- Hand lever that clamps a drone's folding arm open by pulling on an eye bolt.
- Datum: the lever's pivot, with x outward along the arm and y toward the arm tube.
- Pivot: a barrel nut 12 mm across and 25 mm long. An M6 bolt runs from it toward -x, and its end stands 3 mm past the pivot toward +x.
- Seats: two hardened M8 set screws facing +x, centred 9.5 mm to each side of the bolt, tips at x = -13.5 when shut.
- Arm tube: 40 mm across, parallel to x, axis at y = 38. Up to x = 40 it sits in a sleeve 49 mm across.
- A 6 x 3 mm magnet must face the tube at x = 67.
- A snap catch at x = 67 has cheeks 25.6 mm apart and hooks over the lever at y = 9.
- Bolt tension: 4.4 kN at its peak. It must stay shut under vibration, and slacken by 2 mm within 80° of opening.
- Gloved hand, at most 100 N. Mud and spray.
- 80,000 a year.

A cam does this in one stroke. Its radius is 10 mm and its centre lies 3.5 mm off the pivot. Shut, it stands 8° past centre, so bolt tension holds the lever down, with its toe on the tube. Opening by 80° slackens the bolt by 2.4 mm.

The cam rubs 13.5 mm from the pivot, and the pivot at its 6 mm radius. Greased, with friction of 0.1, 4.4 kN x 0.1 x (13.5 + 6) mm = 8.6 N m. A 100 mm lever turns that into 86 N, and the cam's slope just before centre brings the peak to about 92 N. Dry, at 0.15, friction alone takes 129 N and misses the limit, so cam and barrel nut must be greased at assembly, and again whenever mud or spray has washed them out.

A gloved hand cannot pull the lever open by its bare tip, which stands less than 10 mm off the tube, and a gloved finger needs about 25 mm. So the tip has two 5 mm holes toward the tube at x = 94, 12 mm apart, for a 50 mm loop of 4 mm cord. A pull there peaks at about 98 N. The loop is knotted on its outer side, as only 8 mm is free toward the tube, and the holes' edges are rounded so that they don't cut it.

Each set screw takes 2.2 kN on a line about 6 mm long, a contact pressure above 1,000 MPa. That calls for steel hardened to 45 HRC. Bare, it would rust in mud and spray, so it then gets a coat of zinc flake.

The profile is constant over its 25 mm width, so it can be pressed and sintered. Only the 8 mm bolt slot, the magnet's pocket and the two cord holes run across the pressing direction, and these are machined before hardening. The neck tapers from about 6 to 4.5 mm, which keeps bending near 55 MPa along it.

The model, in CadQuery:

```python
"""Lock lever."""

from math import cos, radians, sin
import cadquery as cq

TUBE_D = 40
LOCK_Y = -38
CAM_R, CAM_THROW, CAM_OVER, LEVER_W, LEVER_SLOT, BARREL_D = 10, 3.5, 8, 25, 8, 12  # the cam falls by 0.03 past centre
LEVER_L, TOE_X, MAGNET_X = 100, 75, 67
CORD_X, CORD_Z, CORD_HOLE = 94, 6, 5  # two holes in the tip for a loop of 4 mm cord; their edges are drawn square, but rounded
MAGNET_D, MAGNET_DEPTH = 6.1, 3.2


def polar(r, angle):
    return r * cos(radians(angle)), r * sin(radians(angle))


CAM_CENTRE, LEVER_BORE, SLOT_END = polar(CAM_THROW, 180 + CAM_OVER), BARREL_D + 0.15, 8
TOE = -LOCK_Y - TUBE_D / 2 - 0.15


def lever_blank():
    """The cam goes past centre, and the handle's toe then stops on the tube"""
    base = cq.Workplane("XY", origin=(0, 0, -LEVER_W / 2))
    handle = (
        base.polyline([
            (-1, -10), (7.5, -7.5), (16, -1.5), (52, TOE - 9), (TOE_X, TOE - 8), (LEVER_L - 1, TOE - 13),
            (LEVER_L, TOE - 9.5), (TOE_X + 4, TOE - 5), (TOE_X, TOE), (60, TOE), (52, TOE - 4.5), (16, 4.5),
            (7, 7.5), (-2, 8.6),
        ])
        .close()
        .extrude(LEVER_W)
        .edges("|Z").filter(lambda e: not 5 < e.Center().x < 17).fillet(1.5)
        .edges("|Z").filter(lambda e: 6.5 < e.Center().x < 8).fillet(4)
        .edges("|Z").filter(lambda e: 15.5 < e.Center().x < 16.5).fillet(8)
    )
    cam = base.moveTo(*CAM_CENTRE).circle(CAM_R).extrude(LEVER_W)
    barrel = base.circle(LEVER_BORE / 2).extrude(LEVER_W)
    return handle.union(cam).cut(barrel)


slot = cq.Workplane("XY").box(SLOT_END + 15, 24, LEVER_SLOT).translate(((SLOT_END - 15) / 2, 0, 0))

magnet_hole = (
    cq.Workplane("XY")
    .polyline([
        (MAGNET_X, TOE),
        (MAGNET_X + MAGNET_D / 2, TOE),
        (MAGNET_X + MAGNET_D / 2, TOE - MAGNET_DEPTH),
        (MAGNET_X, TOE - MAGNET_DEPTH - 0.3 * MAGNET_D),
    ])
    .close()
    .revolve(360, (MAGNET_X, 0), (MAGNET_X, 1))
)

cord_holes = (
    cq.Workplane("XZ", origin=(0, TOE, 0))
    .pushPoints([(CORD_X, -CORD_Z), (CORD_X, CORD_Z)])
    .circle(CORD_HOLE / 2)
    .extrude(14)
)

result = lever_blank().cut(slot).cut(magnet_hole).cut(cord_holes)
```
